Design the ring that joins a robot's forearm to the reducer that rolls its wrist. Take the forearm's front face as zero. The forearm has an 80 mm bore, 8 deep, and eight M8 threads on a 150 circle. The reducer's case, 178 across, faces it no more than 50 mm ahead; it has a 120 mm spigot, 5 long, and eight M8 screws on a 156 circle, turned 22.5° from the others.

A 40 mm drive shaft runs through the middle. It needs a 40 × 52 × 7 ball bearing at the forearm end and a 40 × 62 × 7 lip seal at the reducer end. The joint carries about 550 N·m of bending at rest, twice that in hard moves, and up to 670 N·m of twist. It sits outside among weld spatter, and 200 are needed a year.

Every mating surface here is round and on one axis, so I turn it from 6061-T6, which keeps weight off the arm's end, and paint it.

The body is 180 across and 42 long. A 5 mm spigot, 0.04 under 80, centres it in the forearm. From that end the bore runs 52 for the bearing, 48 as a shoulder, 62 for the seal, and 120 over the last 6 mm for the reducer's spigot, so shaft and reducer share one axis.

Eight M8 screws go through to the forearm with their heads sunk 10 mm, so the reducer covers them. Bending pulls the worst with about 4 × 1,100/(8 × 0.15) = 3.7 kN, which is light for M8. The reducer's own threads, 18 deep, sit midway between them, with plenty of metal left around both.

The model, in FreeCAD:

```python
"""Wrist housing."""

import math

import FreeCAD as App
import Part
from FreeCAD import Vector


def cos(angle):
    return math.cos(math.radians(angle))


def sin(angle):
    return math.sin(math.radians(angle))


def every(count, first=0):
    return [first + 360 * k / count for k in range(count)]


PLAY = 0.04
LEAD_IN = 0.6
PITCH = {3: 0.5, 4: 0.7, 5: 0.8, 6: 1, 8: 1.25, 10: 1.5, 12: 1.75, 16: 2, 20: 2.5}
CLEAR = {3: 3.4, 4: 4.5, 5: 5.5, 6: 6.6, 8: 9, 10: 11, 12: 13.5, 16: 17.5, 20: 22}
SINK_D = {4: 8, 5: 10, 6: 11, 8: 15, 10: 18, 12: 20, 16: 26}
WRIST_R = 90
HOUSING_L = 42
SPIGOT_4 = 120
CASE_4_R = 78
Z = Vector(0, 0, 1)


def ring(z, r, angles):
    return [Vector(r * cos(a), r * sin(a), z) for a in angles]


def drilled(places, d, depth):
    return [Part.makeCylinder(d / 2, depth, p, -Z) for p in places]


def tapped(places, m, depth):
    pitch = PITCH[m]
    return drilled(places, m, depth) + drilled(places, m - pitch, depth + 2 * pitch)


def sunk(places, m, grip, sink):
    """Counterbored holes; the places are under the screws' heads."""
    tops = [p + Z * sink for p in places]
    return drilled(tops, SINK_D[m], sink) + drilled(tops, CLEAR[m], sink + grip + 1)


def spun(corners):
    """The body that the section (r, z) sweeps about z."""
    points = [Vector(r, 0, z) for r, z in corners]
    section = Part.Face(Part.makePolygon(points + points[:1]))
    return Part.makeSolid(section.revolve(Vector(0, 0, 0), Z, 360))


def stepped(start, *steps, inside=False):
    """The turned line (r, z) through steps (diameter, where it ends), with a lead-in at both ends."""
    line, edge = [], LEAD_IN if inside else -LEAD_IN
    for d, end in steps:
        line, start = line + [(d / 2, start), (d / 2, end)], end
    (r0, z0), (r1, z1) = line[0], line[-1]
    return [(r0 + edge, z0), (r0, z0 + LEAD_IN), *line[1:-1], (r1, z1 - LEAD_IN), (r1 + edge, z1)]


HOUSING_SCREWS, CASE_4_ANGLES = ring(HOUSING_L - 10, CASE_4_R - 3, every(8)), every(8, 22.5)

outside = stepped(-5, (80 - PLAY, 0), (2 * WRIST_R, HOUSING_L))
inside = stepped(-5, (52, 2), (48, HOUSING_L - 13), (62, HOUSING_L - 6), (SPIGOT_4, HOUSING_L), inside=True)
cuts = sunk(HOUSING_SCREWS, 8, HOUSING_L - 10, 10) + tapped(ring(HOUSING_L, CASE_4_R, CASE_4_ANGLES), 8, 18)

result = spun(outside + inside[::-1]).cut(cuts)
Part.show(result)
```
